Air at up to 7 bar drives this piston both ways in a 40 mm bore, with 28 mm between the end faces and a stroke of 7.5 mm. Taking its front face as datum, a 2 mm spacer lies against it and a rod stub of 11.96 mm diameter enters by 3.8 mm, to be drawn up by an M8 x 20 cap screw with a head of 13 x 8 mm; a bumper ring at each end stands 1 mm proud, and the rear one, 3 mm thick with a 28 mm bore and an inward foot of 25.5 mm bore and 1.1 mm thickness, is carried by the piston itself. The gripper maker needs 300 a year, greased for life.

The length follows from the room: 28 − 7.5 − 2 − 2 × 1 = 16.5 mm. It is turned from 6061-T6, 39.6 mm in diameter, so the metal stays 0.2 mm off the bore. A PTFE band in a 5.2 mm groove guides it, and a 3 mm ring in a groove of 34.8 mm seals it with 13% squeeze.

A 28.4 mm boss stretches the rear bumper slightly. A 1.2 mm groove behind its lip takes the foot, so the bumper can't work off.

The screw's head sinks into a counterbore 8.5 mm deep, 0.5 mm below the face. The stub's pilot is 4 mm deep, which leaves 0.2 mm ahead of the stub, so the screw clamps the spacer and not the stub's end. A small groove at the pilot's mouth holds a ring that stops air leaking along the stub. The web between counterbore and pilot is 4 mm.

CAD program (OpenSCAD, mm):

```openscad
// Piston. Y runs forward from its rear face; the front face, the brief's datum, is at Y = 16.5.

$fn = 96;
eps = 0.01;

BREAK = 0.3;                    // chamfer of small pieces
CYL_L = 45;
BORE = 40;
FLOOR = 10;
SPIGOT_L = 7;
STROKE_IN = 1.6;                // from parallel jaws to each stop
STROKE_OUT = 5.9;
BUMPER_D = 36;
BUMPER_T = 3;
BUMPER_SEAT_D = 28.4;           // the piston's boss and the spacer, on which they are stretched
BUMPER_SEAT_L = 2;
BUMPER_NECK_D = 25;             // the groove for the bumper's inward foot
BUMPER_NECK_W = 1.2;
BUMPER_PROUD = BUMPER_T - BUMPER_SEAT_L;
SPACER_L = BUMPER_SEAT_L;
PISTON_D = 39.6;
PISTON_L = CYL_L - SPIGOT_L - FLOOR - STROKE_IN - STROKE_OUT - SPACER_L - 2 * BUMPER_PROUD;
SEAL_GROOVE_D = 34.8;
SEAL_GROOVE_W = 4;
SEAL_GROOVE_Y = 5.8;
BAND_GROOVE_D = 37;
BAND_GROOVE_W = 5.2;
BAND_GROOVE_Y = 12.2;
PISTON_HOLE = 8.5;
PISTON_CBORE = 14;
PISTON_CBORE_DEEP = 8.5;
PILOT_D = 12;
PILOT_DEEP = 4;
STUB_GROOVE_D = 14.4;
STUB_GROOVE_W = 2;


// Section of a ring groove about Y.
module groove(root_d, top_d, width, at) {
    translate([root_d / 2, at - width / 2])
        square([(top_d - root_d) / 2, width]);
}

// Section of a round hole about Y, from y1 to y2.
module bore(d, y1, y2) {
    translate([-eps, y1])
        square([d / 2 + eps, y2 - y1]);
}

// Section of a flat-bottomed seat with a lead-in, down Y.
module seat(d, deep, lead = BREAK) {
    polygon([
        [-eps, eps], [d / 2 + lead, eps], [d / 2 + lead, 0],
        [d / 2, -lead], [d / 2, -deep], [-eps, -deep]
    ]);
}

// Radius and Y from the bumper's boss to the rod side.
function piston_outside() =
    let (b = BUMPER_SEAT_D / 2, r = PISTON_D / 2) [
        [b - BREAK, 0],
        [b, BREAK],
        [b, BUMPER_SEAT_L],
        [r - BREAK, BUMPER_SEAT_L],
        [r, BUMPER_SEAT_L + BREAK],
        [r, PISTON_L - BREAK],
        [r - BREAK, PISTON_L]
    ];

module piston() {
    rotate([-90, 0, 0])
        rotate_extrude()
            difference() {
                polygon(concat([[0, 0]], piston_outside(), [[0, PISTON_L]]));
                groove(BUMPER_NECK_D, BUMPER_D, BUMPER_NECK_W, BUMPER_SEAT_L - BUMPER_NECK_W / 2);
                groove(SEAL_GROOVE_D, BORE, SEAL_GROOVE_W, SEAL_GROOVE_Y);
                groove(BAND_GROOVE_D, BORE, BAND_GROOVE_W, BAND_GROOVE_Y);

                // rear face
                bore(PISTON_HOLE, -eps, PISTON_L + eps);
                mirror([0, 1]) seat(PISTON_CBORE, PISTON_CBORE_DEEP);

                // front face
                bore(PILOT_D, PISTON_L - PILOT_DEEP, PISTON_L + eps);
                translate([0, PISTON_L]) seat(STUB_GROOVE_D, STUB_GROOVE_W);
            }
}

piston();
```
